At the top of a chain lift the chain turns over a sprocket. This part carries the sprocket and hangs from a screw that tensions the chain.

Datum: the sprocket's axis and its middle plane.

- The sprocket runs on a hub 40 mm long, held by an M12 bolt through its bore. The chain over it reaches a radius of 48.5 mm and is 17 mm wide. Its two runs go straight down, their inner edges 36.7 mm from the axis.
- An upright M12 screw in the middle plane lifts the yoke, with its hexagon head below and a 6 mm jam nut above. The bracket overhead is 122 mm above the axis. Allow 25 mm of take-up.
- A flat guide plate stands 26 mm behind the middle plane, to stop turning. It is 50 mm wide and hangs 80 mm down from the bracket.
- A rising trolley comes within 63 mm below the axis.
- The two runs pull down with 5,000 N together at the motor's peak.
- 200 a year.

The sprocket needs a cheek on each side and a bridge above, all in line. A slice of rectangular hollow section, 150 × 50 × 5 mm, has these in one piece without welding. It is sawn 40 mm long and drilled.

The 40 mm inside width is the hub's length, so the bolt clamps hub and cheeks together. Rolled section can be up to 1.5 mm narrower or wider inside, so each slice is pressed to fit a 40.2 mm gauge block before it is drilled. Its 12.2 mm holes sit 15 mm below the middle. That leaves 36 mm between chain and top wall for an 8 mm plate and the screw's head, and puts the bottom 60 mm below the axis, short of the trolley. Each chain run passes 16.7 mm from the yoke's side.

The top wall has a 13.5 mm hole for the screw. Alone, this wall would be too weak. The cheeks are no thicker than the wall and turn with its ends, so they take only half the end moment of a built-in strip. Over the 45 mm between the cheeks' middles, with 5,000 N spread over the 18 mm screw head, 31,500 Nmm would be left at the hole, on a section modulus of 110 mm³: about 285 MPa, where S235 yields at 235. So a steel plate of 40 × 25 × 8 mm lies between screw head and wall, its long side along the sawn length. Its edges press on the wall 10 mm from the cheeks' middles, which brings the wall down to about 140 MPa. With the gauge block still in, the plate is tacked to the wall at each sawn end. The 13.5 mm hole is then drilled through both, and the plate can't be left out when the screw is fitted. It takes up 8 mm of the screw's length. The flat back runs 1 mm from the guide plate, which stops the yoke after 3 degrees while the nut is turned. The yoke is then turned back by hand until that gap is even.

CAD program (CadQuery, mm):

```python
"""Idler yoke. Its origin is the middle of the section, 15 mm above the sprocket's axis; y runs along that axis to the rear, z up."""

import cadquery as cq

CLEAR = {3: 3.4, 4: 4.5, 5: 5.5, 6: 6.6, 8: 9, 10: 11, 12: 13.5}

SPROCKET_TEETH = 21
CHAIN_PITCH, CHAIN_LINKS = 12.7, 428  # ISO 08B-1
DRIVE_Z = 385
IDLER_Z = DRIVE_Z + (CHAIN_LINKS - SPROCKET_TEETH) * CHAIN_PITCH / 2
YOKE_W, YOKE_H, YOKE_T, YOKE_Z = 50, 150, 5, IDLER_Z + 15  # it hangs on a screw; the nut on top of the bracket takes it up by 26
PLATE_W, PLATE_T = 25, 8  # tacked under the top wall, to spread the load of the screw's head


def tube(w, h, wall, length):
    """Cold-formed hollow section."""
    outer = cq.Workplane("XY").box(length, w, h).edges("|X").fillet(2 * wall)
    inner = cq.Workplane("XY").box(length, w - 2 * wall, h - 2 * wall).edges("|X").fillet(wall)
    return outer.cut(inner)


plate = cq.Workplane("XY", origin=(0, 0, YOKE_H / 2 - YOKE_T - PLATE_T / 2)).box(40, PLATE_W, PLATE_T)
axle_hole = cq.Workplane("XZ", origin=(0, 0, IDLER_Z - YOKE_Z)).circle(12.2 / 2).extrude(40, both=True)
screw_hole = cq.Workplane("XY", origin=(0, 0, YOKE_H / 2)).circle(CLEAR[12] / 2).extrude(-20)  # through wall and plate

result = tube(YOKE_W, YOKE_H, YOKE_T, 40).union(plate).cut(axle_hole).cut(screw_hole)
```
